Two posts in a row hold a shelf above the top of an instrument's column. On the shelf stands a lamp housing; together they weigh 4.3 kg.

- Below: a flat machined face with an M8 thread, 13 deep.
- Above: the underside of the shelf, 65 above that face. The shelf is 3 thick and held by one M6 × 16 button-head screw per post.
- Someone may push the housing sideways with 50 N at its top, 157 above the lower face.
- The covers close around each post after it is fitted. They leave 11 to the sides of its axis and 10.5 behind. They are two doors that end 0.5 to each side of the row's middle, and swing open on hinges 20 to each side of the rear post's axis and 63 behind it.
- Beside the rear post stand two M4 cap screws, 18 to each side of its axis and 4 behind it. Their heads reach 4.8 above the lower face.
- The posts are in plain view.

300 a year; room air.

Each post is one turned piece of 6061 from 20 mm bar: a Ø19 column, 65 mm high, with its own M8 stud below and an M6 thread above. No separate stud can come loose, and Ø19 leaves 1 mm to the closed covers at the tightest place. As they swing open, their inner corner passes the rear post at 66.1 − 9.5 − 56.0 = 0.6 mm.

The side push decides the foot. Half of 50 N at 157 mm is 3,925 N·mm on each post. The stud's relief groove, Ø6.2, would see 168 MPa if it took that alone. With the broad shoulder pulled down on the frame, it doesn't: a preload of 8 × 3,925 / 17 = 1,850 N keeps the joint shut all round, and that is only 61 MPa in the groove.

To reach that preload, two flats 17 mm apart take a spanner. They are at the foot, 14 mm high. The screw heads beside the rear post set that height: they leave 14 − 4.8 = 9.2 mm of the flats free, and an ordinary 17 mm spanner is about 8 mm thick. Flats 9 mm high would leave it only 4.2 mm. The groove lets the shoulder seat fully. The post is painted like the covers, except on its threads and both end faces: paint under the shoulder would creep and let the preload go.

CAD program (build123d, mm):

```python
"""Shelf post."""

from functools import cache
from build123d import *

UP = (0, 0, 1)
RIGHT = (1, 0, 0)
BACK = (0, 1, 0)
SIDES = (-1, 1)
HERE = Location()
CUT = Mode.SUBTRACT


class Screws:
    """Screws of one size; their places are under the heads, in frame."""
    def __init__(self, standard, d, length, places, frame=HERE):
        self.standard, self.d, self.length, self.places, self.frame = standard, d, length, places, frame


def at(x, y, z, way=UP):
    """A place whose z axis points along way."""
    return Location(Plane((x, y, z), x_dir=BACK if abs(way[0]) == 1 else RIGHT if way[0] == 0 else None, z_dir=way))


PITCH = {1.6: 0.35, 2: 0.4, 2.5: 0.45, 3: 0.5, 4: 0.7, 5: 0.8, 6: 1, 8: 1.25}
BEAM_TOP = 515
SHELF_POSTS, SHELF_POST_D, SHELF_STUD, SHELF_Z, SHELF_T = (232, 351), 19, 12, 580, 3
SHELF_SCREWS = Screws("ISO7380", 6, 16, [at(0, y, SHELF_Z + SHELF_T) for y in SHELF_POSTS])


def outline(points):
    """A face through corners (u, v) or (u, v, radius)."""
    with BuildSketch() as sketch:
        turn = sum(a[0] * b[1] - b[0] * a[1] for a, b in zip(points, [*points[1:], points[0]]))
        Polygon(*[p[:2] for p in (points if turn > 0 else points[::-1])], align=None)
        for u, v, radius in (p for p in points if len(p) == 3 and p[2] > 0):
            fillet(sketch.vertices().sort_by_distance((u, v, 0))[0], radius)
    return sketch.face()


def block(x0, x1, y0, y1, z0, z1, mode=Mode.ADD):
    with Locations(((x0 + x1) / 2, (y0 + y1) / 2, (z0 + z1) / 2)):
        Box(abs(x1 - x0), abs(y1 - y0), abs(z1 - z0), mode=mode)


def boss(places, d, start, end, mode=Mode.ADD):
    """Cylinders between two heights on the z axis of each place."""
    with Locations(*[place * Pos(0, 0, (start + end) / 2) for place in (places if isinstance(places, list) else [places])]):
        Cylinder(d / 2, abs(end - start), mode=mode)


def bore(places, d, start, end):
    boss(places, d, start, end, CUT)


def turned(profile, mode=Mode.ADD, place=HERE):
    """Revolves an outline of (radius, z) about the z axis of a place."""
    revolve(place * (Plane.XZ * outline(profile)), Axis.Z.located(place), mode=mode)


def seats(screws, piece):
    """The screws' places as a piece sees them; piece is its own place, if that isn't the screws' frame."""
    return [place if piece is None else piece.inverse() * screws.frame * place for place in screws.places]


def tapped(screws, piece=None, through=0):
    """Threads for these screws, 1.5 pitches past the tip, with the tap drill beyond; or to the depth given as through."""
    places = seats(screws, piece)
    if screws.standard == "TAPPING":
        return bore(places, round(0.78 * screws.d, 1), 0, -(through or screws.length + 1))
    pitch = PITCH[screws.d]
    bore(places, screws.d, screws.d if screws.standard == "ISO4026" else 0, -(through or screws.length + 1.5 * pitch))
    if not through:
        bore(places, screws.d - pitch, 0, -screws.length - 3.5 * pitch)


@cache
def make_shelf_post():
    height = SHELF_Z - BEAM_TOP
    with BuildPart() as post:
        turned([(0, -SHELF_STUD), (3.1, -SHELF_STUD), (4, 0.9 - SHELF_STUD), (4, -2.5), (3.1, -2.5), (3.1, 0), (SHELF_POST_D / 2, 0), (SHELF_POST_D / 2, height), (0, height)])
        for side in SIDES:
            block(-10, 10, side * 8.5, side * 10, 0, 14, CUT)  # the spanner passes over the screw heads beside the rear post
        screw = Screws(SHELF_SCREWS.standard, SHELF_SCREWS.d, SHELF_SCREWS.length, SHELF_SCREWS.places[:1])
        tapped(screw, Pos(0, SHELF_POSTS[0], BEAM_TOP))
    return post.part


result = make_shelf_post()
```
